Each lifting fan of a cargo drone hangs on a welded steel bracket. Plates join the bracket's hub to four posts that bolt to the fan's duct; this is the plate for a lower post. The datum is the hub's duct-side end, on the shaft axis.

- Hub: 66 mm outside diameter, 110 mm long, running away from the duct. Its wall thins to 5 mm at the far end. A nut bears on the duct-side end face, which is machined after welding.
- Post: 20 mm round steel, bored 11 mm for its bolt, parallel to the shaft, its centre 212 mm from the axis: 150 mm below it and 150 mm to one side. It begins 59 mm toward the duct and ends at 109 mm.
- Rods: 8 mm round steel, welded from post to post all round, 5 mm from the posts' hub-side ends.
- At full thrust the duct pulls the post with 4.5 kN along the shaft and lifts it with 1.4 kN.
- The load comes and goes on every flight, outdoors.
- Sixteen a year.

The pull acts far out from the hub, so the plate is mainly a bending arm. It is widest where the moment is greatest: 88 mm along the hub, narrowing to 20 mm at the post.

I cut it from 6 mm S355, which welds to hub and post. My estimate is 180 MPa at full thrust, against a yield of 355; strain gauges should confirm it on the first bracket.

That estimate counts on the duct and the rods to keep the post from turning. If it could turn, the pull alone would give 4500 N × 63 mm / 1056 mm³ = 270 MPa, 63 mm from the post's centre, where the plate is 32.5 mm wide; one gauge belongs there. The rods and the duct also take the sideways share of the lift. Left to the plate, that 1 kN on a lever of 179 mm would bend its 6 mm thickness to 340 MPa.

The load comes and goes, so the welds set the life, not the yield. In the weakest class of fillet weld, 36 MPa at two million loads, 180 MPa is good for 2,000,000 × (36/180)³ = 16,000 full loads. The welds must be checked for cracks well before that. A zinc coat on the bracket keeps off rust, which would shorten that life.

The foot stops 1 mm short of the nut's face, so the face can be machined clean. At the other end it stops 21 mm short of the hub's end and keeps the weld off the thinnest wall.

At the post the tip starts 9 mm in from the end, which leaves room for a weld round it. One long edge is slightly hollow and the other slightly full, so neither has a corner between hub and post. Laser cutting makes these curves at no extra work.

The part in CadQuery (millimetres):

```python
"""Lower gusset. x runs along the shaft toward the duct, from the duct's centre: the hub's duct-side end is at x = -625. y runs out from the shaft's axis."""

import math
import cadquery as cq

STRUT_Z = 205
POST_Y, POST_D = 150, 20
POSTS = ((STRUT_Z, 100, 598), (-150, 50, 550))      # upper and lower: height, length, radius of the shell there
BAR_X = 516
BOSS_D = 66
BOSS_TO = -625
GUSSET, GUSSET_FOOT, GUSSET_TIP, GUSSET_SET = 6, (-714, BOSS_TO - 1), 20, 9      # thickness; on the boss; width at the post, and below its top
GUSSET_BOWS = (9, 7)                          # how hollow its inboard edge is, and how full the other; at full thrust it has 180 MPa
post = POSTS[1]

z, length, _ = post
foot, reach, top = BOSS_D / 2, math.hypot(POST_Y, z) - POST_D / 2, -BAR_X - length + GUSSET_SET
plate = (
    cq.Workplane("XY")
    .moveTo(GUSSET_FOOT[0], foot + 4)
    .lineTo(GUSSET_FOOT[0], foot)
    .lineTo(GUSSET_FOOT[1], foot)
    .sagittaArc((top + GUSSET_TIP, reach), -GUSSET_BOWS[1])
    .lineTo(top, reach)
    .sagittaArc((GUSSET_FOOT[0], foot + 4), GUSSET_BOWS[0])
    .close()
    .extrude(GUSSET)
)

result = plate
```
